Each slot of a motor's stator needs insulation between the coil and the steel.

Requirements:
- Slot, measured from the motor axis: top at 30.8 mm, floor at 42.5 mm; 5.5 mm wide at the top and 8.6 mm at the floor, with 1 mm floor corners. Only a mouth 2.2 mm wide joins its top to the bore, so the insulation goes in from the end of the stack.
- Stack length 78 mm. Its sheets may stagger by 0.12 mm a side.
- The coil needs 46 mm² and enters from the bore. A separate closing wedge laps 3 mm inside the insulation.
- The coil must not touch the steel where it leaves the stack.
- Supply 460 V; winding up to 140 °C; varnished after winding.
- 48,000 a year: 24 in each of 2,000 motors.

Insulation has to line the floor and both flanks but leave the bore side open for the coil. A channel does this, and its constant section lets the shop form long lengths and cut them off.

The wall is 0.31 mm: PET film between two aramid papers. The film insulates, while the papers take varnish and protect it; the laminate is rated for 155 °C. The outside is 0.12 mm smaller than the slot on each side, so staggered sheets do not scrape it. Varnish later fills that play.

Length is 84 mm, leaving 3 mm beyond each stack end where the wire bends away from the steel. The flanks run up to 30.92 mm from the axis, almost the whole slot depth, so the wedge has its 3 mm lap. The ends are cut square, without a lead-in, so insertion needs a guide.

The part in OpenSCAD (millimetres):

```openscad
// Slot liner.

$fn = 96;

SHEET = 0.5;
SHEETS = 156;
STACK_L = SHEET * SHEETS;
SLOTS = 24;
TOOTH_W = 2.6;
SLOT_TOP = 30.8;
SLOT_FLOOR = 42.5;
SLOT_R = 1;
SLOT_ANGLE = 360 / SLOTS;
LINER_T = 0.31;
CUFF = 3;
STACKING_PLAY = 0.12;  // a side, for the stagger of the sheets in a slot; varnish fills it
LINER_L = STACK_L + 2 * CUFF;
LINER_TOP = SLOT_TOP + STACKING_PLAY;

// Half a slot's width at x from the axis: the teeth have parallel sides.
function slot_half(x) = x * tan(SLOT_ANGLE / 2) - TOOTH_W / 2 / cos(SLOT_ANGLE / 2);

// A slot's room from top to its floor, less inset on flanks and floor.
module slot_section(inset, top) {
    side = inset / cos(SLOT_ANGLE / 2);
    half_top = slot_half(top) - side;

    // The floor's corner radii share their centres at every inset.
    corner_x = SLOT_FLOOR - SLOT_R;
    corner_y = slot_half(corner_x) - SLOT_R / cos(SLOT_ANGLE / 2);

    hull() {
        polygon([[top, -half_top], [corner_x, 0], [top, half_top]]);
        for (y = [-corner_y, corner_y])
            translate([corner_x, y])
                circle(r = SLOT_R - inset);
    }
}

linear_extrude(height = LINER_L)
    difference() {
        slot_section(STACKING_PLAY, LINER_TOP);
        slot_section(STACKING_PLAY + LINER_T, SLOT_TOP);
    }
```
